Four power terminals of a 400 V alternator sit on an insulating board above its barrel. This part holds up one end of that board; another support holds the far end.

- Measure from the barrel's axis, and along the barrel from the board's middle.
- The barrel is steel, 351.5 mm in outside diameter, and ends 44 mm behind the board's middle.
- The board is 256 mm across the barrel and 82 mm along it. Its underside is 190.5 mm above the axis.
- Two M5 screws come down through the board, 117 mm to the side, 29 mm before and behind its middle. They must go in without a spanner held below.
- A window in the barrel reaches 70 mm to the side. Live copper rises through it, out to 62 mm.
- The board takes the tightening of four M8 terminal nuts, and engine vibration.
- Yearly need: 400.

The board's end needs a firm seat 46 mm above a curved barrel, with nothing near the live copper. An L of 3.04 mm S235 does it, laser-cut, folded once, welded to the barrel and painted with it.

The upright leg stands 100 mm from the axis. That is 30 mm beyond the edge of the barrel's window, so the weld has whole metal under it, and 38 mm from the rising copper. Its square lower edge meets the barrel at the inner face and opens by about 2 mm at the outer one, which gives the weld a root.

The shelf turns outward, because the board's screws lie 17 mm outside the leg. It is 28 mm wide and ends flush with the board. Two 6.4 mm holes take self-clinching M5 nuts, so the board is screwed down from above alone.

Along the barrel the bracket is 78 mm long. That supports nearly the whole width of the board, and stops 5 mm short of the barrel's end.

CAD program (OpenSCAD, mm):

```openscad
// Terminal bracket. x and y start at the barrel's axis, y up; z runs rearward
// from the alternator's face at the engine, and the board's middle is at z = 431.

$fn = 96;
eps = 0.01;

FLOOR_T = 3.04;
PLATE = 4.76;
CLINCH = 6.4;
BARREL_BORE = 342;
BARREL_R = BARREL_BORE / 2 + PLATE;
HOOD_TOP = 258;
HOOD_WALL = 3;
LID_SCREWS = [[-50, 402], [-50, 460]];
LID_PILLAR = 55;
TERMINAL_Z = 431;
TERMINAL_BOARD = [256, 82, 9.5];
BRIDGE_X = 100;
TERMINAL_TOP = HOOD_TOP - HOOD_WALL - LID_PILLAR;
BRIDGE_TOP = TERMINAL_TOP - TERMINAL_BOARD[2];
TERMINAL_SCREWS = [for (s = LID_SCREWS) [117, s[1]]];

function arc(centre, r, from, to, steps = $fn / 4) =
    [for (i = [0 : steps])
        let (a = from + (to - from) * i / steps)
        centre + r * [cos(a), sin(a)]];

// The section of a folded sheet, with an inside radius of one thickness.
module folded(x, foot, reach, top, t) {
    bend = [x + 2 * t, top - 2 * t];
    polygon(concat(
        [[x, foot]],
        arc(bend, 2 * t, 180, 90),
        [[reach, top], [reach, top - t]],
        arc(bend, t, 90, 180),
        [[x + t, foot]]
    ));
}

// Stands on the barrel, and carries one end of the terminal board.
module bridge_leg(reach) {
    foot = sqrt(pow(BARREL_R, 2) - pow(BRIDGE_X, 2));
    half = TERMINAL_BOARD[1] / 2 - 2;

    difference() {
        translate([0, 0, TERMINAL_Z - half])
            linear_extrude(height = 2 * half)
                folded(BRIDGE_X, foot, reach, BRIDGE_TOP, FLOOR_T);

        for (at = TERMINAL_SCREWS)
            translate([at[0], BRIDGE_TOP + eps, at[1]])
                rotate([90, 0, 0])
                    cylinder(d = CLINCH, h = FLOOR_T + 2 * eps);
    }
}

bridge_leg(TERMINAL_BOARD[0] / 2);
```
